- Holds a circuit breaker's charged closing spring, and lets it go when a small half-shaft is turned.
- Places are (back, up) in mm from the latch's pivot, a shaft of 9.94.
- The spring pushes an 8 mm stop pin upward on a circle of 28 mm radius about (-18, -67). It must be held at (8.3, -57.4).
- Half-shaft: 10 mm, cut to half, at (19.8, 54.5).
- A return spring of 4.5 N, hooked on a 4 mm pin that is pressed into the latch, pulls toward (61.8, 39.5). At rest the latch lies on a 4 mm pin at (24.3, 30.6), 1 degree clear of the half-shaft, which can then snap back.
- Room along the pivot: 4.5.
- Force at the stop pin: 195 N steady; 2.3 kN if the motor also runs on at its peak.
- The half-shaft should feel no more than a quarter of it.
- 10,000 operations, greased; 25,000 a year.

The latch is a two-armed lever that has to turn a large force into a small one.

A toe reaches 54 mm down to the stop pin. Its face leans by 2.5 degrees, so the pin's push passes the pivot at only 10.8 mm. The tail reaches 55 up to the half-shaft, but its corner bears on the round, so the push there runs through the half-shaft's middle and passes the pivot at 45.2. That leaves 10.8 / 45.2 = 0.24 of the force: 47 N of the steady 195, which a button or a small coil can release.

The limit is a quarter, or 49 N. A face that leaned by 5 degrees would miss it by 8: the pin's push would pass the pivot at 13.3, and the half-shaft would feel 13.3 / 45.2 = 0.29 of it, or 57 N. Friction of 0.15 takes 0.15 x 53 = 8 of the 10.8 at the toe, and pivot and return spring take about 1, so the pin starts to push the greased latch open.

On a flat face, though, the 10.8 would shrink to 8.8 while the pin slides the 2 mm to the toe's front edge. That is less than the 9 it needs, and the latch could hang there. So the face is rounded, to a radius of 53 about (10.8, -0.4) with the latch held. Then the push passes the pivot at 10.8 all the way, and the latch opens.

The toe's front edge stands 2 mm beyond the line of contact. So about 2 degrees of swing bring the pin to the edge.

If the motor runs on, the tail gets 2300 x 10.8 / 55 = 450 N across it. Where it is 10 wide, 27 from its tip, that makes 450 x 27 / 67 = 181 MPa in a 4 mm plate, which fits the gap of 4.5.

The latch is blanked from 16MnCr5 and case-hardened, because toe and tail slide under load. Eye, toe and tail are ground afterwards, since hardening warps the plate and these three set the catch.

The model, in build123d:

```python
"""Closing latch."""

from functools import cache
from math import atan2, cos, degrees, dist, radians, sin, tan
from build123d import *

def polar(centre, radius, angle):
    return (centre[0] + radius * cos(radians(angle)), centre[1] + radius * sin(radians(angle)))


def heading(p, q):
    return degrees(atan2(q[1] - p[1], q[0] - p[0]))


def relative(p, origin):
    return (p[0] - origin[0], p[1] - origin[1])


def turned(p, angle, to=(0, 0)):
    """p, turned about the origin and carried to another point."""
    return polar(to, dist(p, (0, 0)), heading((0, 0), p) + angle)


O = (0, 0)
PIN_D = 8
CAM_SHAFT = (56, 132)
LATCH_TAIL = 55
LATCH_SHAFT = (74, 199)
CLOSE_WAY = 70
TAIL_LAG = 4.2
LATCH_OVERRUN = 1  # so much further a latch swings to its rest, which lets the half-shaft snap back
CLOSE_TAIL_WAY = CLOSE_WAY - TAIL_LAG - LATCH_OVERRUN
TAIL_W, TAIL_HOOK = 7, (22, -2)
CLOSING_LATCH_T = 4
LATCH_D = 10
STOP_PIN_R = 28
STOP_PIN_WAY = 20
STOP_PIN, TOE_LEAN = polar(CAM_SHAFT, STOP_PIN_R, STOP_PIN_WAY), -2.5  # when charged
TOE_R = 53  # of the toe's face, so that the pin's push keeps its distance from the pivot as the latch opens
LATCH_TOE = relative(polar(STOP_PIN, PIN_D / 2 + 0.05, 90 + TOE_LEAN), LATCH_SHAFT)
CUT = Mode.SUBTRACT
AXES = {"x": (1, 0, 0), "y": (0, 1, 0), "z": (0, 0, 1)}


def point(axis, at, along):
    return {"x": (along, *at), "y": (at[0], along, at[1]), "z": (*at, along)}[axis]


def toward(axis, at, start, end):
    """A plane at start whose normal looks toward end."""
    return Plane(point(axis, at, start), x_dir=AXES["y" if axis == "x" else "x"], z_dir=Vector(AXES[axis]) * (end - start))


def rounds(axis, places, d, start, end, mode=Mode.ADD, draft=0):
    """Bosses or holes of diameter d at start; draft narrows them toward end."""
    length, foot = abs(end - start), (Align.CENTER, Align.CENTER, Align.MIN)
    with Locations([toward(axis, at, start, end).location for at in places]):
        if draft:
            Cone(d / 2, d / 2 - length * tan(radians(draft)), length, align=foot, mode=mode)
        else:
            Cylinder(d / 2, length, align=foot, mode=mode)


def holes(axis, places, d, start, end, draft=0):
    rounds(axis, places, d, start, end, CUT, draft)


def prism(sketch, axis, start, end, mode=Mode.ADD):
    plane = {"x": Plane.YZ, "y": Plane.XZ, "z": Plane.XY}[axis]
    extrude(Pos(point(axis, O, start)) * (plane * sketch), end - start, dir=AXES[axis], mode=mode)


def outline(*corners):
    """A polygon of corners (u, v), or (u, v, radius) where they are rounded."""
    if sum(p[0] * q[1] - q[0] * p[1] for p, q in zip(corners, corners[1:] + corners[:1])) < 0:
        corners = corners[::-1]
    with BuildSketch(mode=Mode.PRIVATE) as sketch:
        Polygon(*[c[:2] for c in corners], align=None)
        for corner in corners:
            if corner[2:]:
                fillet(sketch.vertices().sort_by_distance((*corner[:2], 0))[0], corner[2])
    return sketch.sketch


def latch_tail(way, t):
    """Hub and tail of a latch; the tail's leading corner bears on a half-shaft."""
    corners = [(0, 8), (28, 3), (44, 0), (LATCH_TAIL, 0), (LATCH_TAIL - 0.2, -3), (LATCH_TAIL - 5, -TAIL_W), (28, -TAIL_W), (0, -9)]
    prism(outline(*[turned(p, way) for p in corners]), "z", 0, t)
    rounds("z", [O], 22, 0, t)
    holes("z", [O], LATCH_D, 0, t)
    holes("z", [turned(TAIL_HOOK, way)], 4, 0, t)


@cache
def make_closing_latch():
    toe, lean = turned(LATCH_TOE, -LATCH_OVERRUN), TOE_LEAN - LATCH_OVERRUN
    centre = polar(toe, TOE_R, 90 + lean)
    front, rear = [polar(centre, TOE_R, lean - 90 + degrees(along / TOE_R)) for along in (-2, 8)]
    with BuildSketch(mode=Mode.PRIVATE) as arm:
        with BuildLine():
            ThreePointArc(front, toe, rear)
            Polyline(rear, (9, 0), (-5, 0), front)
        make_face()
        fillet(arm.vertices().sort_by_distance((*rear, 0))[0], 2)
    with BuildPart() as latch:
        prism(arm.sketch, "z", 0, CLOSING_LATCH_T)
        latch_tail(CLOSE_TAIL_WAY, CLOSING_LATCH_T)
    return latch.part


result = make_closing_latch()
```
